This plate is the floor of a welded tilting cradle under a turntable. Origin: the table's axis; (u, v) in mm.

- Side plates: 520 apart, from u = −300 to 480.
- Welded on top: a bearing seat, 400 outside, 240 inside. Twenty M16 screws, heads 24, clamp it from below on a 343 circle.
- Twenty more screws, on a 457 circle, turn with the table and are tightened from below.
- Rotation drive, from below: a 172 flange passes at (298.5, 80); M12 screws at u = 273.5 and 413.5, dowels of 12 at u = 343.5, all at v = −76 and 236.
- Live brush holders, 42 across, pass at (±29, 35) and (±29, 85), their live cable lugs reaching out to v = 11 and u = ±53; their insulators take M8 at (±44, −7) and (±44, 127).
- Guard: M6 at (399.5, 132) and (412, 85.5).
- Grease gun, 20 across: (−138, 22).
- Holding screws while the seat is cut: four 9 mm holes through seat and deck, at (±118.6, ±68.5).

Load: 13 kN m of tilting moment, 37 kN down. Sixty a year.

The deck ties the bearing seat to the side plates, so it is 25 mm S355, laser cut to 780 by 520 mm and welded in. The drive's dowel holes are reamed after welding, measured from the finished seat, because welding would shift them.

The twenty seat screws get 27 mm holes. Their heads sink into the deck and bear on the seat itself, so the deck is not part of the clamped length. Between neighbouring holes 27 mm of plate remain.

For the turning screws one 30 mm hole on the 457 circle is enough: the table brings each screw over it.

The drive's flange has a 178 mm hole, 3 mm clear all round. The brush window is 112 by 104 mm and leaves 6 mm beside the live holders, but only 3 mm beside their lugs; its 20 mm corners stay inside the seat's bore. The grease gun has a 22 mm hole. All threads are cut straight into the 25 mm plate.

The part in build123d (millimetres):

```python
"""Deck."""

from math import cos, radians, sin
from build123d import *

MODULE = 6
DECK_U = (-300, 480)
DECK_HALF = 260
DECK_T = 25
SEAT_HOLD_R = 137
RING_Z, ROTATION_PINION_Z, PINION_BEARING = 86, 17, 15      # teeth, teeth, degrees from the cradle's long axis
OUTER_PCD = 457
INNER_PCD = 343
RING_BOLTS = 20
KEY_HOLE_D, KEY_HOLE_ANGLE = 30, 135            # the outer ring's screws pass over this hole, to be tightened
GREASE_ANGLE, GUN_HOLE_R, GUN_HOLE_D = 171, 140, 22     # a grease gun reaches the inner ring's nipple through deck and seat ring
ROTATION_CENTRES = MODULE * (RING_Z + ROTATION_PINION_Z) / 2
BOSS_FLANGE_D = 172
BOSS_GAP = 3
REDUCER_PLATE_SCREWS = [(u, v) for u in (-25, 115) for v in (-156, 156)]
REDUCER_DOWELS = [(45, -156), (45, 156)]
REDUCER_DOWEL_D = 12
GUARD_AT = 92
GUARD_SCREWS = [(GUARD_AT + 19, -24), (GUARD_AT + 19, 24)]
BRUSHES_AT = (0, 60)
DECK_WINDOW, WINDOW_R = (112, 104), 20
INSULATOR_AT = 67
INSULATOR_PITCH = 88
HOLD_D = 9
CUT = Mode.SUBTRACT


def polar(radius, angle, centre=(0, 0)):
    return (centre[0] + radius * cos(radians(angle)), centre[1] + radius * sin(radians(angle)))


def circle_of(radius, count, start=0):
    return [polar(radius, start + 360 * k / count) for k in range(count)]


def square_of(width, height=None, centre=(0, 0)):
    return [(centre[0] + i * width / 2, centre[1] + j * (height or width) / 2) for i in (-1, 1) for j in (-1, 1)]


def turned(point, angle, centre=(0, 0)):
    return polar(point[1], angle + 90, polar(point[0], angle, centre))


PINION_AT = polar(ROTATION_CENTRES, PINION_BEARING)
GUN_HOLE = polar(GUN_HOLE_R, GREASE_ANGLE)
DECK_DOWELS = [(PINION_AT[0] + u, PINION_AT[1] + v) for u, v in REDUCER_DOWELS]
INNER_HOLES = circle_of(INNER_PCD / 2, RING_BOLTS)
SEAT_HOLD_HOLES = [polar(SEAT_HOLD_R, a) for a in (30, 150, 210, 330)]
DECK_THREADS = {12: [(PINION_AT[0] + u, PINION_AT[1] + v) for u, v in REDUCER_PLATE_SCREWS], 8: square_of(INSULATOR_PITCH, 2 * INSULATOR_AT, BRUSHES_AT),
                6: [turned(p, PINION_BEARING, PINION_AT) for p in GUARD_SCREWS]}


def holes(points, diameter):
    """Round cut-outs in the sketch."""
    with Locations(*points):
        Circle(diameter / 2, mode=CUT)


with BuildPart() as deck:
    with BuildSketch():
        with Locations((DECK_U[0], 0)):
            Rectangle(DECK_U[1] - DECK_U[0], 2 * DECK_HALF, align=(Align.MIN, Align.CENTER))
        with Locations(BRUSHES_AT):
            RectangleRounded(*DECK_WINDOW, WINDOW_R, mode=CUT)
        holes([polar(OUTER_PCD / 2, KEY_HOLE_ANGLE)], KEY_HOLE_D)
        holes(SEAT_HOLD_HOLES, HOLD_D)
        holes([GUN_HOLE], GUN_HOLE_D)
        holes([PINION_AT], BOSS_FLANGE_D + 2 * BOSS_GAP)
        holes(DECK_DOWELS, REDUCER_DOWEL_D)
        holes(INNER_HOLES, 27)              # the heads of the inner ring's screws lie in these
        for size, points in DECK_THREADS.items():
            holes(points, size)
    extrude(amount=DECK_T)

result = deck.part
```
